On top of the manipulator's turret, a bolted joint carries the fork that holds the lifting links. This part is the turret's half of it. Take the joint face as datum. The fork's flange is 245 mm across and 22 thick, with a centring spigot of 109.85 mm that projects 5. Eight M12 bolts lie on a 205 mm circle, the first 22.5 degrees from the arm's direction. The fork must always go back in line with the lift cylinder, within about 0.1 mm at that circle; its flange has an 8.1 mm hole there for a pin, at right angles to the arm, on the left as one looks out along it. Underneath stands the turret's tube, 152 mm outside with a 6 mm wall. The joint sees 1.7 kN m of tilt, 9 kN downward and 0.5 kN m of twist. 60 a year.

A ring of S355 suits this: plasma-cut, turned, then welded to the tube. Welding pulls a flange out of flat, so the face, the bore and the holes are finished on the welded turret.

It matches its mate at 245 mm across and is 22 thick. Tilt puts about 2 x 1.7 kN m / (8 x 0.1025 m) = 4.1 kN on the worst bolt, and the bolts stand 26.5 mm outside the tube. Over the 80 mm of ring that belongs to each bolt, that bends the plate to about 17 MPa. The same 26.5 mm leaves room for nuts and a spanner beside the tube.

The 110 mm bore takes the spigot with 0.15 of play and runs straight through, which is simpler to turn than a blind recess. The eight holes are 13.5. An 8 mm hole for a pressed dowel lies midway between two of them, and it alone sets the fork's direction.

The model, in OpenSCAD:

```openscad
/*
Barrel flange, drawn upside down: its joint face lies on z = 0, and the tube's side on z = 22.

The arm points along x; turned over about x, the flange has its dowel hole on the arm's left.
*/

$fn = 240;

FLANGE_D = 245;
FLANGE_T = 22;
FLANGE_CIRCLE = 205;
FLANGE_PILOT = 110;
DOWEL_D = 8;
FORK_BOLTS = [for (k = [0:7]) 22.5 + 45 * k];
CLEAR_M12 = 13.5;

eps = 0.01;

module ring(circle, angles) {
    for (a = angles)
        rotate([0, 0, a]) translate([circle / 2, 0, 0]) children();
}

module plain_ring(outside, inside, length, edge = 0.3) {
    ri = inside / 2;
    ro = outside / 2;
    rotate_extrude()
        polygon([
            [ri + edge, 0], [ro - edge, 0],
            [ro, edge], [ro, length - edge],
            [ro - edge, length], [ri + edge, length],
            [ri, length - edge], [ri, edge]
        ]);
}

module hole(d, t) {
    translate([0, 0, -eps]) cylinder(d = d, h = t + 2 * eps);
}

// Its joint face lies on z = 0; the bore takes the pilot of its mate.
module socket_flange(d, t, pilot, circle, angles, hole_d) {
    difference() {
        plain_ring(d, pilot, t, 1);
        ring(circle, angles) hole(hole_d, t);
    }
}

difference() {
    socket_flange(FLANGE_D, FLANGE_T, FLANGE_PILOT, FLANGE_CIRCLE, FORK_BOLTS, CLEAR_M12);
    translate([0, -FLANGE_CIRCLE / 2, 0]) hole(DOWEL_D, FLANGE_T);
}
```
